For vacuum contact a mask aligner must close the space between wafer chuck and photomask all round, down to 200 mbar absolute, and this ring is the seal. Measured from the chuck's top face, the chuck offers a 108 mm cylinder with a groove 106.8 mm across from 2.1 to 4.1 mm down, just over a rim of 116 mm; the mask, 126.6 mm square, comes to 0.525 mm above the face in contact and hangs at 0.575 mm while the operator aligns, shifting the chuck by up to ±5 mm and to the nearest micrometre, which the ring must not hinder. It is wiped with alcohol, must come off the chuck by hand, and is needed 60 times a year.

The seal has to touch the mask before the wafer does, yet so softly that it does not drag during alignment. A thin flap does this: 0.47 mm thick (0.5 mm measured upright), it slopes up and outward at 20° and ends 0.75 mm above the chuck. In contact the mask bends it by only 0.75 − 0.525 = 0.225 mm. Because it points outward, the room's air presses it against the mask as soon as vacuum is drawn.

The flap overhangs a 2 mm thick wall by 2 mm, where it can bend freely. The foot's stretch carries wall and flap outward, so both are moulded 1.2 mm smaller across than they measure on the chuck: the wall 106.8 mm inside and 110.8 mm outside, the edge 114.8 mm. Stretched, the wall lies against the chuck's 108 mm cylinder and the edge measures about 116 mm. With 5 mm of shift each way it needs 126 mm, and the mask has 126.6 mm. An edge moulded 116 mm across would measure about 117.1 mm on the chuck and need 127.1 mm: it would overrun the mask by about 0.25 mm at the end of the shift, and the seal could leak there.

The foot is 105.6 mm in bore. It stretches by 1.1% into the 106.8 mm groove and holds there without glue.

Silicone is soft and bears alcohol. The section has no undercut, so a two-part mould that parts at the flap's edge presses it in one piece.

CAD program (CadQuery, mm):

```python
"""Chuck lip. Silicone of 40 Shore A. The flat flap stands 0.225 over the wafer and lies on the mask with about 0.4 N; the room's air seals it.
Heights count from the machine's deck; the chuck's top face lies at 151.1."""

import cadquery as cq

CHUCK_D = 108
CHUCK_RIM_D = 116
CHUCK_RIM_Z = 147
CHUCK_TOP = 151.1
LIP_GROOVE = (0.6, 2)
LIP_Z = (CHUCK_RIM_Z, CHUCK_TOP + 0.75)
LIP_ROOT = CHUCK_TOP - 0.7
LIP_T = 0.5
LIP_STRETCH = 0.6  # on the radius; foot, wall and flap are moulded so much smaller than they measure on the chuck

r0, r1, (z, top), (deep, wide) = CHUCK_D / 2 - LIP_STRETCH, CHUCK_RIM_D / 2 - LIP_STRETCH, LIP_Z, LIP_GROOVE
bore_r, wall_r = r0 - deep, r0 + 2  # stretched into its groove
under = LIP_ROOT + (top - LIP_ROOT) * (wall_r - r0) / (r1 - r0) - LIP_T
lip = (
    cq.Workplane("XZ")
    .polyline([(r0, z + wide), (bore_r, z + wide), (bore_r, z), (wall_r, z), (wall_r, under), (r1, top - LIP_T), (r1, top), (r0, LIP_ROOT)])
    .close()
    .revolve(360, (0, 0, 0), (0, 1, 0))
)

result = lip
```
